A cable carrier runs beside a robot's beam, and near the front end its bow stands up unsupported. When the robot accelerates sideways at 8 m/s², the bow can lean over the beam into the path of a carriage. It needs a guide on the beam side.

Datum: the beam's outer face and its underside. The beam is 120 high, with M6 threads in that face at heights of 70 and 98. The carrier's near side runs 52 mm out from the face. Its upper run lies between 177 and 213 high, and the bow joins that to a lower run near the underside. Chain and lines near the bow weigh about 2 kg. The carrier must not rub in normal running. One per robot, 120 a year.

The push is small, about 2 kg x 8 m/s² = 16 N, so reach and height decide the shape.

An angle does the job with one bend. One leg, 40 mm wide, lies on the beam's face with two 6.6 mm holes. The other stands out 44 mm, which leaves 8 mm to the carrier, so they meet only when the bow leans.

The angle runs from 55 to 190 mm above the beam's underside. Its top overlaps the carrier's upper run by 13 mm, so the bow is held near the height at which it would tip over the beam.

It is S235, 4 mm thick, laser-cut, bent to a 4 mm inside radius and painted. The outstanding leg is loaded along its own plane, where it is stiffest; thinner sheet would give the chain a sharper edge to touch.

The part in build123d (millimetres):

```python
"""Bow guide."""

from build123d import *

UP = (0, 0, 1)
RIGHT = (1, 0, 0)
BACK = (0, 1, 0)
CLEAR = {3: 3.2, 4: 4.5, 5: 5.5, 6: 6.6, 8: 9, 10: 11, 12: 13.5, 16: 17.5, 20: 22}
SHEET = 2
BRACKET = 4
BOW_GUIDE = [(-44, 0), (0, 0), (0, 40)]
BOW_GUIDE_Z = (55, 190)
BOW_GUIDE_SCREWS = [(25, 70), (25, 98)]


def outline(corners, plane=Plane.XY):
    """A closed sketch through corners (x, y) or (x, y, radius)."""
    if sum(a[0] * b[1] - a[1] * b[0] for a, b in zip(corners, corners[1:] + corners[:1])) < 0:
        corners = corners[::-1]
    with BuildSketch(plane) as sketch:
        Polygon(*[corner[:2] for corner in corners], align=None)
        for x, y, radius in (corner for corner in corners if len(corner) > 2):
            fillet(sketch.vertices().sort_by_distance((x, y, 0))[0], radius)
    return sketch.sketch


def sheet_faces(path, thickness, radius):
    """The corners of both faces of a folded sheet whose metal lies left of path."""
    points = [Vector(*p) for p in path]
    normals = [Vector(UP).cross(b - a).normalized() for a, b in zip(points, points[1:])]
    near, far = [], []
    for p, a, b in zip(points, normals[:1] + normals, normals + normals[-1:]):
        q, turn = p + (a + b) * (thickness / (1 + a.dot(b))), a.cross(b).Z
        bent = abs(turn) > 1e-6
        near.append((p.X, p.Y, radius + thickness * (turn > 0)) if bent else (p.X, p.Y))
        far.append((q.X, q.Y, radius + thickness * (turn < 0)) if bent else (q.X, q.Y))
    return near, far


def folded(path, thickness=SHEET, radius=None):
    """The section of a folded sheet; the inside radius is one thickness unless given."""
    near, far = sheet_faces(path, thickness, radius or thickness)
    return outline(near + far[::-1])


def at(origin, z=UP, x=None):
    """A place with its z axis, and its x axis where that matters."""
    return Plane(origin, x_dir=x or (BACK if abs(z[0]) > 0.9 else RIGHT if z[0] == 0 else UP), z_dir=z).location


def holes(d, mouths, depth, face=UP):
    """Holes from a face that looks the given way."""
    with Locations(*[at(mouth, face) for mouth in mouths]):
        Hole(d / 2, depth)


with BuildPart() as piece:
    extrude(Pos(0, 0, BOW_GUIDE_Z[0]) * folded(BOW_GUIDE, BRACKET), BOW_GUIDE_Z[1] - BOW_GUIDE_Z[0])
    holes(CLEAR[6], [(0, y, z) for y, z in BOW_GUIDE_SCREWS], BRACKET, RIGHT)

result = piece.part
```
